On a drone's landing gear, this fitting joins the leg strut to the middle of the skid. Origin where the two axes cross at right angles; skid along y, strut up z, mm.
- Both are 16 mm tubes with 1 mm walls, to be bonded.
- The skid runs straight through, with a 2.1 hole in its upper wall at y = 7.
- The strut ends at z = 9.5, with a slot 2.1 wide and 4.5 deep in its wall on the +y side.
- One 2 × 6 dowel at y = 7, from z = 6.5 to 12.5, must fix the skid's place and the strut's turn while the bond sets.
- In use z leans 18° from the vertical. A hard landing puts 60 N on the skid, at worst 127 mm from the strut.
- 600 a year.

The worst landing twists the joint with 60 N × 127 mm = 7.6 N m, so both tubes need closed sockets, not saddles. I mill the tee from 6061; at 600 a year a casting tool is hard to justify for so small a piece.

It is two crossed cylinders. The skid's sleeve is 20 mm outside and 22 mm long, and the strut's socket is 19 mm outside and rises to z = 22. Both bores are 16.1 mm, which leaves a thin, even gap for adhesive. The strut is held over 12.5 mm; spread round that bond, the landing moment gives about 3 MPa of shear.

A floor at least 1.45 mm thick separates the bores. The dowel's 2.05 mm hole goes through it at y = 7, so that one pin reaches down into the skid and up into the strut's slot. Small lead-ins at the open ends keep the tubes from scraping the adhesive off.

The model, in build123d:

```python
"""Tee. The skid runs along y and the strut up z; both are bonded in."""

from build123d import *

LEAD_IN = 0.3
DOWEL_D, DOWEL_PLAY = 2, 0.05  # the dowels are bonded in
TUBE_PLAY = 0.1
LEG_TUBE_D = 16
LEG_SOCKET_D = 19
TEE_D, TEE_L, TEE_FLOOR, TEE_TOP = 20, 22, 9.5, 22
TEE_PIN_Y = 7
UP = (Align.CENTER, Align.CENTER, Align.MIN)

seat = (LEG_TUBE_D + TUBE_PLAY) / 2
with BuildPart() as tee:
    Cylinder(TEE_D / 2, TEE_L, rotation=(90, 0, 0))
    Cylinder(LEG_SOCKET_D / 2, TEE_TOP, align=UP)
    Cylinder(seat, TEE_L, rotation=(90, 0, 0), mode=Mode.SUBTRACT)
    with Locations((0, 0, TEE_FLOOR)):
        Cylinder(seat, TEE_TOP, align=UP, mode=Mode.SUBTRACT)
    chamfer([e for e in tee.edges().filter_by(GeomType.CIRCLE) if abs(e.radius - seat) < 0.01 and (abs(e.arc_center.Y) > 1 or e.arc_center.Z > TEE_TOP - 1)], LEAD_IN)
    with Locations((0, TEE_PIN_Y, 0)):
        Cylinder((DOWEL_D + DOWEL_PLAY) / 2, TEE_FLOOR, align=UP, mode=Mode.SUBTRACT)

result = tee.part
```
